A robot's wheel motor has a speed sensor on its tail. Hair and lint would wind round the shaft, so the tail needs a cover.

- Distances count from the motor's front face, along its axis. The can is 24.4 mm across and ends at 30.8 mm.
- A 23 mm round board lies at 33 to 34.2 mm. A 12 mm magnet turns at 4,600 rpm behind it, up to 39.3 mm.
- A six-core lead leaves the board rearward, 8.3 mm off the axis. It needs an opening of at least 8 x 3 mm.
- A wall stands at 47.5 mm; the lead must bend in front of it.
- The front 20 mm of the can must stay free.
- The motor swings 21 degrees with its wheel arm. The cover must stay on without rattling, and come off for repair.
- Each robot has two such motors, so 100,000 a year.

The can is the only thing to hold on to, so the cap is a cup that is pushed over it. It starts 22 mm behind the motor's face and overlaps the can by 8.8 mm.

Three ribs do the gripping. A plain bore, 24.5 mm at the mouth so that it goes on easily, narrows with the mould's draft of 0.6 degrees a side to 24.3 mm at the can's end, where it is only 0.08 mm tight. That is too little to hold every cap: mouldings of this size scatter by about 0.1 mm either way, and 40 degrees of warming widens the ABS by 0.07 mm more than the steel can. A loose cap rattles and can rub on the magnet. So the bore is 25 mm at the mouth and clears the can, and the ribs, 1 mm wide, run from a bevel at the mouth right to the floor, with 24.1 mm between them at the can's end. They are 0.3 mm tight there, and a wide cap keeps 0.13 mm of that when warm. They bend the cup instead of stretching it: between them its wall bows in by about 0.13 mm, and the bore leaves 0.2 mm for that. No screw or clip is needed then, and the cap still pulls off.

The cup is 20.5 mm long. That leaves 1.7 mm between magnet and floor, and 5 mm outside for the lead to bend. The board has 0.5 mm of air at the ribs and more between them. The lead leaves through a 9 x 3.6 mm slot in the floor; a little lint can still get in there, or a stray hair through the gap that stays open between can and bore: 0.07 mm midway between the ribs, but about 0.35 mm beside them.

A side wall of 1.2 mm in ABS yields enough for the press fit. Two mould halves form it all.

CAD program (FreeCAD, mm):

```python
"""Encoder cap. z = 0 is the motor's front face and z points forward, so the brief's distances are negative here."""

import math

import FreeCAD as App
import Part
from FreeCAD import Vector

DRAFT = 0.6
WHEEL_MOTOR = (24.4, 30.8, 2, 7.2, 8.5, 17, 6.4)
ENCODER_SOCKET = 8.3
CAP_Z = (-22, -42.5)


def narrowing(z0, z1, draft=DRAFT):
    return abs(z1 - z0) * math.tan(math.radians(draft))


def drawn(d, z0, z1, draft=DRAFT):
    """A disc at z0 that narrows by the draft toward z1."""
    return Part.makeCone(d / 2, d / 2 - narrowing(z0, z1, draft), abs(z1 - z0),
                         Vector(0, 0, z0), Vector(0, 0, z1 - z0))


def level(shape, z):
    """The edges that lie at this height."""
    return [e for e in shape.Edges if abs(e.CenterOfMass.z - z) < 1e-4]


def blunt(solid, z, r):
    return solid.makeFillet(r, level(solid, z))


def rib(x0, x1, w, z0, z1, turn):
    t = narrowing(z0, z1)
    # The wedge narrows along y, which is then turned up to z
    wedge = Part.makeWedge(x0, z0, -w / 2, -w / 2 + t, x0 + t,
                           x1, z1, w / 2, w / 2 - t, x1 - t)
    wedge.rotate(Vector(0, 0, 0), Vector(1, 0, 0), 90)
    wedge.rotate(Vector(0, 0, 0), Vector(0, 0, 1), turn)
    return wedge


def make_encoder_cap():
    mouth, end = CAP_Z
    cap = drawn(WHEEL_MOTOR[0] + 3, mouth, end)
    cap = cap.cut(blunt(drawn(WHEEL_MOTOR[0] + 0.6, mouth, end + 1.5), end + 1.5, 0.8))
    # Three ribs grip the can. They lean with the draft, and are 1 mm wide and 0.3 mm tight at the can's end
    r = WHEEL_MOTOR[0] / 2
    ribs = [rib(r - 0.26, r + 0.9, 1.2, end + 1.5, mouth, turn) for turn in (30, 150, 270)]
    cap = cap.multiFuse(ribs).removeSplitter()
    cap = cap.cut(drawn(WHEEL_MOTOR[0] + 1, mouth, mouth - 1.5, 30))  # bevels the mouth and the ribs
    socket = Part.makeBox(9, 3.6, 1.5, Vector(-9 / 2, ENCODER_SOCKET - 3.6 / 2, end))
    socket = socket.makeFillet(1.5, [e for e in socket.Edges if e.BoundBox.ZLength > 1])
    return cap.cut(socket).removeSplitter()


result = make_encoder_cap()
Part.show(result)
```
